The plastic chest of a service robot carries the steel mast inside it, and this part joins the two.

- Datum: the mast's vertical front face, midway between its two M6 bolts, which lie level and 18 mm apart. They come from behind, through the mast, and no tool reaches their far ends.
- Chest pad: its inner face leans back 12 degrees. Its middle lies 62 mm ahead and 38 mm up.
- Pad holes, from its middle: four of 5.5 mm, 44 mm apart up the pad and 72 mm across, for screws from outside; a 48 mm cable hole in the middle; two of 6.6 mm, 39 mm to each side, for the screen's bolts.
- The screen's bolts are driven from behind, square to the pad, past the mast.
- Load: mast, arms and head, about 115 N, and 250 N from a guest who leans on an arm.
- 150 a year, indoors.

Two faces at 12 degrees, 62 mm apart, with cables and tools passing between them: that suggests a strip bent like a J. It starts at the mast, runs down, crosses to the chest below the cable hole, and climbs the pad. The space behind the hole stays open. The foot ends 13 mm above its bolts, so the keys for the screen's bolts pass about 9 mm over it.

I use S235, 96 mm wide and 4 mm thick. The 365 N at a lever of 68 mm make 25 N m, or 97 MPa at the bend by the pad, under half of yield. The lower pad screws take most of this moment before it reaches the middle of the cable hole.

Both joints are blind from one side. The foot gets pressed-in M6 nuts and the pad side is tapped M5. The cable hole is 54 mm, so cables rub on plastic, not steel. Laser cut, bent, then zinc plated.

The model, in build123d:

```python
"""Chest bracket. Hangs the mast on the chest pad.

x points forward and z up. The mast's front face lies at x = 60, and its two bolts at z = -39.
"""

import math
from build123d import *

BODY_WALL = 5
PAD_X, PAD_Z, SCREEN_LEAN = 127, 1109, 12
SCREEN_CABLE_D = 48
PAD_SCREWS = (44, 72)
SCREEN_BOLT_Y = 39
CLEAR = {3: 3.4, 4: 4.5, 5: 5.5, 6: 6.6, 8: 9}  # ISO 273 medium
CHEST_NUT = (6, 8.7, 11, 4)
MAST_X = 35
MAST = 50
CHEST_BOLT_Z, CHEST_BOLT_Y, CHEST_T, CHEST_BRACKET_W, CHEST_WEB = 1070, 18, 4, 96, (48, 42)  # the web: below and above the pad's middle
SIDES = (1, -1)  # left, right


def sin(degrees):
    return math.sin(math.radians(degrees))


def cos(degrees):
    return math.cos(math.radians(degrees))


def corners(x, y):
    """Four points, x and y apart."""
    return [(i * x / 2, j * y / 2) for i in SIDES for j in SIDES]


PAD = Plane((PAD_X, 0, PAD_Z), x_dir=(-sin(SCREEN_LEAN), 0, cos(SCREEN_LEAN)), z_dir=(cos(SCREEN_LEAN), 0, sin(SCREEN_LEAN)))


def places(frame, points, z=0, under=False):
    """Places at points of a frame, z above it; under turns them upside down."""
    frame = Location(frame) if isinstance(frame, Plane) else frame
    return [frame * Pos(x, y, z) * Rot(180 * under, 0, 0) for x, y in points]


CENTRE = [(0, 0)]
MAST_BACK = Plane((MAST_X - MAST / 2, 0, CHEST_BOLT_Z), x_dir=(0, -1, 0), z_dir=(-1, 0, 0))
CHEST_BOLTS = [(s * CHEST_BOLT_Y / 2, 0) for s in SIDES]
SCREEN_BOLTS = [(0, s * SCREEN_BOLT_Y) for s in SIDES]


def on_pad(up):
    p = PAD.from_local_coords((up, 0, -BODY_WALL - CHEST_T / 2))
    return p.X, p.Z - PAD_Z


def at_chest_foot(up):
    """Where a line square to the pad meets the chest bracket's foot."""
    x, z = on_pad(up)
    return CHEST_FOOT_X, z - (x - CHEST_FOOT_X) * sin(SCREEN_LEAN) / cos(SCREEN_LEAN)


CHEST_FOOT_X = MAST_X + (MAST + CHEST_T) / 2
CHEST_LINE = [(CHEST_FOOT_X, CHEST_BOLT_Z + 13 - PAD_Z), at_chest_foot(-CHEST_WEB[0]), on_pad(-CHEST_WEB[0]), on_pad(CHEST_WEB[1])]


def pierce(d, points, frame, reach=8):
    """Holes through the one wall that lies at the frame."""
    with Locations(*places(frame, points)):
        Cylinder(d / 2, 2 * reach, mode=Mode.SUBTRACT)


def fold(line, t, width, corner=5):
    """A strip of sheet along a centre line in XZ, bent at an inside radius of t, with rounded ends."""
    points = [Vector(x, 0, z) for x, z in line]
    ways = [(b - a).normalized() for a, b in zip(points, points[1:])]
    normals = [Vector(-w.Z, 0, w.X) for w in ways]
    mitres = [normals[0], *((a + b) / (1 + a.dot(b)) for a, b in zip(normals, normals[1:])), normals[-1]]
    side = Face(Wire.make_polygon([p + m * t / 2 for p, m in zip(points, mitres)] + [p - m * t / 2 for p, m in zip(points, mitres)][::-1]))
    for k in range(1, len(points) - 1):
        hollow = math.copysign(1, ways[k].dot(normals[k - 1]))
        for way, r in ((hollow, t), (-hollow, 2 * t)):
            side = side.fillet_2d(r, [side.vertices().sort_by_distance(points[k] + mitres[k] * way * t / 2)[0]])
    strip = extrude(side, width / 2, dir=(0, 1, 0), both=True)
    if corner:
        fillet([strip.edges().sort_by_distance(p + Vector(0, s * width / 2, 0))[0] for p in (points[0], points[-1]) for s in SIDES], corner)


with BuildPart() as bracket:
    fold(CHEST_LINE, CHEST_T, CHEST_BRACKET_W, 8)
    web = Pos(0, 0, -PAD_Z) * Location(PAD.offset(-BODY_WALL))
    pierce(5, corners(*PAD_SCREWS), web, 5)
    pierce(CLEAR[6], SCREEN_BOLTS, web, 5)
    pierce(SCREEN_CABLE_D + 6, CENTRE, web)  # the cables bear on the plastic pad, not on this edge
    pierce(CHEST_NUT[1], CHEST_BOLTS, Pos(0, 0, -PAD_Z) * Location(MAST_BACK.offset(-MAST)))

result = bracket.part
```
